On top of a laboratory machine's lid a shallow cover hides a motor. The cover is open at its front end, and when the lid stands upright that end faces the ceiling, so drips and dust would fall in. Close it.

- Opening: 61 mm wide and 12.8 mm high, standing on the lid's flat top. The closure should lie flush with the cover's front face.
- Threads: two M3 in the lid's top, 7 mm behind that face, 36 mm apart. Button heads are 5.7 mm across.
- The motor begins 11.9 mm behind the face.
- The cover is lowered over this part afterwards, so nothing may catch on it.
- No load beyond a finger's push; wiped with ethanol or bleach.
- 1,000 a year are needed.

Threads in the lid and an upright opening ask for an angle: a foot to screw down and a leg that closes the gap. I bend it from 2 mm aluminium 5052-H32, laser-cut and powder coated, with no tooling of its own.

The leg is 60.6 mm wide and 12.3 mm high. Bare, that leaves 0.2 mm at each side and 0.5 mm above. At the sides a powder coat of up to 0.08 mm still leaves 0.12 mm. Above, 0.2 mm would be too little: coat under the foot and on the leg's top edge takes 0.16 mm, and a bent leg's height varies by some 0.2 mm, so the leg could stand 0.16 mm proud of the opening and hold the cover off the lid. With 0.5 mm it clears the cover by 0.14 mm at worst. It keeps out drips and dust but is no seal.

The foot's length is squeezed from both ends. With an inside radius of 2 mm, the flat starts 4 mm behind the face, and the screw heads' edges lie at 4.15 mm, just clear of the bend. The edges of the 3.4 mm screw holes lie only 1.3 mm from the bend, which would pull them out of round if they were cut in the flat, so they are drilled after bending, before the coat. The foot ends at 11.3 mm, 0.6 mm short of the motor. The screws sit inside, hidden once the cover is on.

The model, in build123d:

```python
"""Cover end, placed as on the shut lid: the lid's top is at z = 155.5, the cover's front face at x = -39, and the motor lies toward +x."""

from math import radians, tan
from build123d import *

RIGHT, LEFT = -1, 1
SIDES = (RIGHT, LEFT)
THIN = 2
CLEAR = {3: 3.4, 4: 4.5}
LID_TOP = 155.5
COVER_X, COVER_Y, COVER_TOP = (-39, 65), 32.5, 170.3
UP = (0, 0, 1)
END_SCREWS = [(-32, s * 18) for s in SIDES]
CUT, BASE = Mode.SUBTRACT, (Align.CENTER, Align.CENTER, Align.MIN)


def rect(u, v, r=0, mode=Mode.ADD):
    """A rectangle between limits, in the current sketch."""
    with Locations((sum(u) / 2, sum(v) / 2)):
        size = abs(u[1] - u[0]), abs(v[1] - v[0])
        RectangleRounded(*size, r, mode=mode) if r else Rectangle(*size, mode=mode)


def round_off(r, *corners):
    fillet([vertices().sort_by_distance((*c, 0))[0] for c in corners], r)


def rod(d, length, at=(0, 0, 0), way=UP, mode=Mode.ADD, draft=0):
    with Locations(Plane(at, z_dir=way)):
        Cone(d / 2, d / 2 - length * tan(radians(draft)), length, align=BASE, mode=mode) if draft else Cylinder(d / 2, length, align=BASE, mode=mode)


def bent(plane, corner, legs, t, width):
    """Sheet bent once, inside radius t: its section on the plane, from the outer corner to both legs' ends."""
    inner = [c + t * (1 if e > c else -1) for c, e in zip(corner, legs)]
    with BuildSketch(plane) as section:
        rect((corner[0], legs[0]), (corner[1], inner[1]))
        rect((corner[0], inner[0]), (corner[1], legs[1]))
        round_off(2 * t, corner)
        round_off(t, inner)
    extrude(section.sketch, width / 2, both=True)


with BuildPart() as p:
    # 0.5 free above the leg, for the coat and the scatter of the bend
    bent(Plane.XZ, (COVER_X[0], LID_TOP), (-27.7, COVER_TOP - THIN - 0.5), THIN, 2 * (COVER_Y - THIN) - 0.4)
    for x, y in END_SCREWS:
        rod(CLEAR[3], 3, (x, y, LID_TOP), mode=CUT)

result = p.part
```
